In a spring-applied, oil-released clamp this piece passes the springs' pull to an M20 rod; 48 are needed a year. Heights are from the clamp's seat. A disc-spring stack, 80 mm outside and 41 mm in its bore, ends at 134 when clamped and pushes up with 46 kN at its outer edge. Oil at 160 bar from above must drive the piece 2 mm down, on to a shoulder of 81 mm bore. The cylinder's bore is 85 mm. Its lid fills the height from 178 to 245 and has a 40 mm bore with its own seal. The rod passes through the middle and ends at 325, with a 24 mm high lock nut that has to bear on the piece above the lid.

The piece is a piston with a hollow stem. The springs lift its head, and the stem pushes up the rod's nut at 275, which leaves 30 mm above the lid.

The oil acts on 85 mm less 40 mm, or 4,418 mm². At 160 bar that is 71 kN, enough to squeeze the springs further. The head is 30 mm thick: with the springs at its rim and the stem at its middle, bending is about 50 MPa. That length also leaves a land on either side of the O-ring groove.

A 20 mm spigot below the head centres the springs. The 21 mm bore clears the rod. The nut's 30 mm face bears on 360 mm² round it, so 128 MPa.

I turn it from 42CrMo4, which gives the sliding stem a harder surface than structural steel. Stem and head are cut in one chucking, because both run with 0.1 mm of play and must be concentric.

The model, in CadQuery:

```python
"""Clamp piston."""

import cadquery as cq

LEAD_IN = 1
SPRING_H = 130
SPRING_SEAT_T = 4
SPRING_TOP = SPRING_SEAT_T + SPRING_H
CLAMP_BORE = 85
PISTON_T = 30
STEM_D = 40
STEM_TOP = 275
STEM_GUIDE = 20
PISTON_PLAY = 0.1
ROD_HOLE = 21
GROOVE_W = 4.15
GROOVE_DEEP = 2.4
PISTON_RING_Z = 149


def section(*corners):
    """Half the section of a round piece, from corners (diameter, z)."""
    return cq.Workplane("XZ").polyline([(d / 2, z) for d, z in corners]).close()


def ring_groove(body, d, z):
    """Cuts the groove of an O-ring into the diameter d."""
    root = d - 2 * GROOVE_DEEP
    edge = d + 1
    groove = section((edge, z - GROOVE_W / 2), (root, z - GROOVE_W / 2), (root, z + GROOVE_W / 2), (edge, z + GROOVE_W / 2))
    return body.cut(groove.revolve(360, (0, 0, 0), (0, 1, 0)))


def piston_outside():
    stem, head, low, high = STEM_D - PISTON_PLAY, CLAMP_BORE - PISTON_PLAY, SPRING_TOP - STEM_GUIDE, SPRING_TOP + PISTON_T
    return [(stem - 2 * LEAD_IN, low), (stem, low + LEAD_IN), (stem, SPRING_TOP), (head - LEAD_IN, SPRING_TOP), (head, SPRING_TOP + LEAD_IN / 2),
            (head, high - LEAD_IN), (head - 2 * LEAD_IN, high), (stem, high), (stem, STEM_TOP - 2 * LEAD_IN), (stem - 2 * LEAD_IN, STEM_TOP)]


def make_clamp_piston():
    piston = section(*piston_outside(), (ROD_HOLE, STEM_TOP), (ROD_HOLE, SPRING_TOP - STEM_GUIDE)).revolve(360, (0, 0, 0), (0, 1, 0))
    return ring_groove(piston, CLAMP_BORE, PISTON_RING_Z)


result = make_clamp_piston()
```
